- Ties the two legs of a vacuum lifter together and carries the rails of its handle.
- Datum: axis of the turning beam, at the middle; x sideways, y back, z up.
- Legs: 30 deep, centred on y = 0. Their inner faces lean 8° inward going up and are 208.9 from the middle at z = 83.
- Rails: 38 high, centred at x = ±172.5, z = 83. They end at y = -10, on stubs 58 wide and 33 high.
- Two hose clamps, 28 high, at x = 5 and 45 on the front, each with an M5 screw that reaches 7 mm past the clamp.
- Clamps on the beam turn beneath and sweep a radius of 61.
- Worst load: 300 N on one grip. The nearer rail then takes 387 N, 1.42 m in front.
- Wet, with slurry. One per lifter, 300 a year.

This bar is loaded mainly in twist. The nearer rail brings 387 N x 1.42 m = 550 Nm, and almost all of it goes into the leg beside it.

I take solid S355 flat bar, 20 deep and 40 high. If one end took the whole 550 Nm, the shear stress would be 550 Nm / 3.94 cm³ = 140 N/mm², against a shear yield of about 200 at this thickness.

The height of 40 backs the whole end of a 38 mm rail. It puts the underside at z = 63, which leaves 2 mm over the clamps that turn below, so the bar cannot grow downward.

Both ends are sawn at 8° to lie flat on the leaning legs for welding; the length is 418 mm at mid-height. The solid section also takes the hose clamps' M5 threads, 11 deep and blind. The bar is powder coated with the frame.

The part in FreeCAD (millimetres):

```python
"""Crossbar.

The origin is in the middle of the bar, 83 above the beam's axis.
RAIL_Z and LEG_TOP_Z are heights above a level 89 below the beam's axis.
"""

import FreeCAD as App
import Part
from FreeCAD import Vector
from math import cos, radians, tan

BACK = Vector(0, 1, 0)
M5 = (5, 0.8)
POINT = 0.3
TAP_LEAD = 2
COLLAR_X = 241.5
LEG_W = 50
LEG_LEAN = 8
LEG_TOP_X = 154
LEG_TOP_Z = 742
CROSSBAR_H, CROSSBAR_D, CROSSBAR_R = 40, 20, 2
RAIL_Z = 172
LINE_CLAMP_X = (5, 45)
LINE_CLAMP_THREAD = 11


def core_of(thread):
    return round(thread[0] - thread[1], 1)


def blind_thread(at, thread, length):
    """A blind hole that ends in the drill's point."""
    radius, core = thread[0] / 2, core_of(thread)
    depth = length + TAP_LEAD * thread[1]
    profile = [
        (0, 0),
        (radius, 0),
        (radius, length),
        (core / 2, length),
        (core / 2, depth),
        (0, depth + POINT * core),
        (0, 0),
    ]
    face = Part.Face(Part.makePolygon([at + Vector(r, y, 0) for r, y in profile]))
    return face.revolve(at, BACK, 360)


def leg_x(z):
    return LEG_TOP_X + (LEG_TOP_Z - z) * tan(radians(LEG_LEAN))


def make_crossbar():
    ends = [(leg_x(RAIL_Z + z) - LEG_W / 2 / cos(radians(LEG_LEAN)), z) for z in (-CROSSBAR_H, CROSSBAR_H)]

    bar = Part.makeBox(2 * COLLAR_X, CROSSBAR_D, CROSSBAR_H,
                       Vector(-COLLAR_X, -CROSSBAR_D / 2, -CROSSBAR_H / 2))  # solid, as the handle twists it
    bar = bar.makeFillet(CROSSBAR_R, [e for e in bar.Edges if e.BoundBox.XLength > COLLAR_X])

    corners = ends + [(-x, z) for x, z in ends[::-1]]
    points = [Vector(x, -CROSSBAR_D, z) for x, z in corners]
    between_legs = Part.Face(Part.makePolygon(points + points[:1])).extrude(BACK * (2 * CROSSBAR_D))
    bar = bar.common(between_legs)

    for x in LINE_CLAMP_X:
        bar = bar.cut(blind_thread(Vector(x, -CROSSBAR_D / 2, 0), M5, LINE_CLAMP_THREAD))
    return bar


result = make_crossbar()
Part.show(result)
```
